Seal for the return valve in a radiator cap. It rides on a small metal disc and is held up against a flat seat until the cooling system falls below atmospheric pressure. Heights are in mm above the disc.

- Disc: 15 across. Stem through it: 3 in diameter, with a collar 5 across whose underside is at 1.2. The gasket must be gripped there and seal round the stem.
- Seat: flat stainless at 2.3, with four 2 mm ports centred 4.6 off the axis. The seal must close outside them.
- The well round it is 17.1 inside.
- A spring closes the valve with only 0.58 N; coolant pressure, up to 124 kPa, then adds to it.
- The valve must open at 1–7 kPa below atmosphere.
- Glycol coolant, -40 to 130 °C; 1,000,000 a year.

With only 0.58 N to close it, a broad flat face would hardly seal, so the rubber touches along a narrow ring. I mould it in EPDM, which suits hot glycol.

The body is a washer, 15 mm outside, 3 mm bore and 1.5 mm thick. The collar at 1.2 mm squeezes it by 0.3 mm, or 20%, which grips it and closes the path along the stem.

On top stands a half-round ridge, 13 mm in mean diameter and 0.8 mm in radius, so its crest is at 2.3 mm, on the seat. Its inner edge is 5.7 mm off the axis and the ports end at 5.6.

The ridge encloses 133 mm², so the valve opens at 0.58 / 133 = 0.0044 N/mm², or 4.4 kPa. First contact is light, about 0.014 N/mm, and tightness before pressure builds must be tested. Flash lies at the bore and outer rim, off the ridge.

The model, in CadQuery:

```python
"""Vacuum gasket."""

import cadquery as cq

VAC_GASKET_T, VAC_GASKET_D, VAC_SEAT_D, VAC_BEAD_R = 1.5, 15, 13, 0.8
STEM_D = 3


def ring(outer, bore, height):
    return cq.Workplane("XY").circle(outer / 2).circle(bore / 2).extrude(height)


# sealing ridge round the ports
bead = (
    cq.Workplane("XZ")
    .center(0, VAC_GASKET_T)
    .moveTo(VAC_SEAT_D / 2, 0)
    .circle(VAC_BEAD_R)
    .revolve(360, (0, 0, 0), (0, 1, 0))
)

gasket = ring(VAC_GASKET_D, STEM_D, VAC_GASKET_T).union(bead)

result = gasket
```
